Please design the left side of a soldering robot's base. It closes the base and carries one gantry column. Measure from its front lower outer edge.

- Length 565, height 105; 30 mm between the column's face outside and the cross members' ends inside.
- Cross members: ends at 125 and 470 back, each with an M5 thread 19 up.
- Column: four 6.6 mm holes, 58 apart lengthwise and 67 in height, centred 505 back and 52.5 up. When the moving head runs into its stop, the column pushes sideways with about 380 N, 458 mm above that centre.
- A cable bush of 24 mm passes from base to column at the same centre.
- Deck: 2 mm sheet, coated, slid in from the rear. Its underside is 100.5 up, its edge 3.5 mm past the inner face.
- Floor plate below: M4 clearance holes at 27.5, 197.5, 367.5 and 537.5 back, 19 in.
- Rear panel: M4 clearance holes 6 in and 7 up, and 5 in and 98 up.

Indoor use, 200 a year.

Nearly everything here runs the full length: a groove for the deck, fixings for the column, a closed wall. That suits an extrusion in 6063-T6, sawn to 565 mm, drilled in a jig and powder coated.

Two T-slots in the outer face, 67 mm apart, take M6 slot nuts, and the cable bush locates the column before it is tightened. Its moment is 380 × 0.458 = 174 N m, which pulls on one pair of nuts with 174 / 0.067 = 2,600 N. The lips that hold them are 3 mm thick.

The deck groove is 2.8 mm high and 4 mm deep, which leaves play for the coating. A chamber lightens the profile but keeps a 4 mm inner wall and a 6 mm floor, which takes the M4 threads. At each cross member a 9 mm hole from outside lets an M5 screw's head through to the inner wall. The hole at 470 also cuts the lower slot's lips beside the column's front screw, which sits at 476: a 17 mm slot nut there loses the lips' edges over 6 mm, all in front of its screw. What is left still holds. Each nut pulls with 1,300 N, so 650 N on each lip, about 1.2 mm from its root. If only the 5 mm of whole lip about the screw carried this, it would bend with 650 × 1.2 × 6 / (5 × 3²) = 104 N/mm², and 6063-T6 yields at about 170. The rear corners are solid enough for M4 threads 10 mm deep. A 24 mm hole goes right through for the bush.

The model, in CadQuery:

```python
"""Left side."""

import math
import cadquery as cq

PITCH = {2: 0.4, 3: 0.5, 4: 0.7, 5: 0.8, 6: 1, 8: 1.25}  # ISO metric, coarse
CLEAR = {2: 2.4, 3: 3.4, 4: 4.5, 5: 5.5, 6: 6.6, 8: 9}  # ISO 273, medium


def pair(half, middle=0):
    return [middle - half, middle + half]


def row(count, pitch, middle=0):
    return [middle + pitch * (k - (count - 1) / 2) for k in range(count)]


BASE_L = 565
BASE_Z = 15
BASE_H = 105
SIDE_T, SIDE_WALL = 30, 4
SIDE_SLOTS = pair(33.5, BASE_H / 2)
SLOT_OPEN, SLOT_W, SLOT_LIP, SLOT_DEEP = 6.2, 11, 3, 9.2  # profile slot 6
SIDE_PORTS = [(6, 7), (5, 98)]
DECK_Z = 115.5
DECK_GROOVE = 2.8
CROSS_X = (125, 470)
FLOOR_SIDE_X, FLOOR_SIDE_IN = row(4, 170, BASE_L / 2), 19
COLUMN_X = 505
LOOM_HOLE = 24
LOOM_Z = BASE_H / 2


def tapped(point, m, depth):
    """Blind thread along -x, with the tap drill three pitches deeper."""
    core, end = m - PITCH[m], depth + 3 * PITCH[m]
    profile = [(0, 0), (0, m / 2), (-depth, m / 2), (-depth, core / 2), (-end, core / 2), (-end - 0.3 * core, 0)]
    return cq.Workplane("XY", origin=point).polyline(profile).close().revolve(360, (0, 0, 0), (1, 0, 0))


def flutes(middles, width=2.4, depth=0.7):
    """Corners (along, depth) of the shallow grooves in a profile's face."""
    return [(m + u, d) for m in middles for u, d in ((-width / 2, 0), (-width / 4, depth), (width / 4, depth), (width / 2, 0))]


def tee(middle, lip, deep):
    """Corners (along, depth) of a T-slot."""
    o, w = SLOT_OPEN / 2, SLOT_W / 2
    return [(middle + u, d) for u, d in ((-o, 0), (-o, lip), (-w, lip), (-w, deep), (w, deep), (w, lip), (o, lip), (o, 0))]


def at_corners(corners):
    """Picks the lengthwise edges through corners (y, z)."""
    return lambda e: any(math.dist((e.Center().y, e.Center().z), c) < 1e-4 for c in corners)


groove, inner = DECK_Z - BASE_Z, SIDE_T - SIDE_WALL
lower, upper = [[(-d, z) for z, d in tee(middle, SLOT_LIP, SLOT_DEEP)] for middle in SIDE_SLOTS]
ribs = [(-d, z) for z, d in flutes(row(8, 6.5, BASE_H / 2))]
top = [(-u, BASE_H - d) for u, d in tee(SIDE_T / 2, 2, 6)]
section = [(0, 0), *lower, *ribs, *upper, (0, BASE_H), *top,
           (-SIDE_T, BASE_H), (-SIDE_T, groove + DECK_GROOVE), (-inner, groove + DECK_GROOVE),
           (-inner, groove), (-SIDE_T, groove), (-SIDE_T, 0)]

side = cq.Workplane("YZ").polyline(section).close().extrude(BASE_L)
side = side.edges("|X").filter(at_corners([(0, 0), (0, BASE_H)])).fillet(1.5)
side = side.edges("|X").filter(at_corners([*lower, *upper, *top, (-SIDE_T, BASE_H), (-SIDE_T, 0)])).fillet(0.5)

# Hollow core
hollow = (
    cq.Workplane("YZ")
    .polyline([(-12, 6), (-inner, 6), (-inner, 96), (-12, 96), (-12, 77.5), (-3.5, 77.5), (-3.5, 27.5), (-12, 27.5)])
    .close()
    .extrude(BASE_L)
    .edges("|X")
    .fillet(2)
)
side = side.cut(hollow)

# Cross screws: head access from outside, clearance through the inner wall
cross = [(x, SIDE_SLOTS[0]) for x in CROSS_X]
side = side.cut(cq.Workplane("XZ").pushPoints(cross).circle(9 / 2).extrude(SIDE_T / 2))
side = side.cut(cq.Workplane("XZ").pushPoints(cross).circle(CLEAR[5] / 2).extrude(SIDE_T))

# Floor screws
floor = [(x, -FLOOR_SIDE_IN) for x in FLOOR_SIDE_X]
side = side.cut(cq.Workplane("XY").pushPoints(floor).circle(4 / 2).extrude(7))

# Threads in the end face
for y, z in SIDE_PORTS:
    side = side.cut(tapped((BASE_L, -y, z), 4, 10))

# Loom hole
side = side.cut(cq.Workplane("XZ").center(COLUMN_X, LOOM_Z).circle(LOOM_HOLE / 2).extrude(SIDE_T))

result = side
```
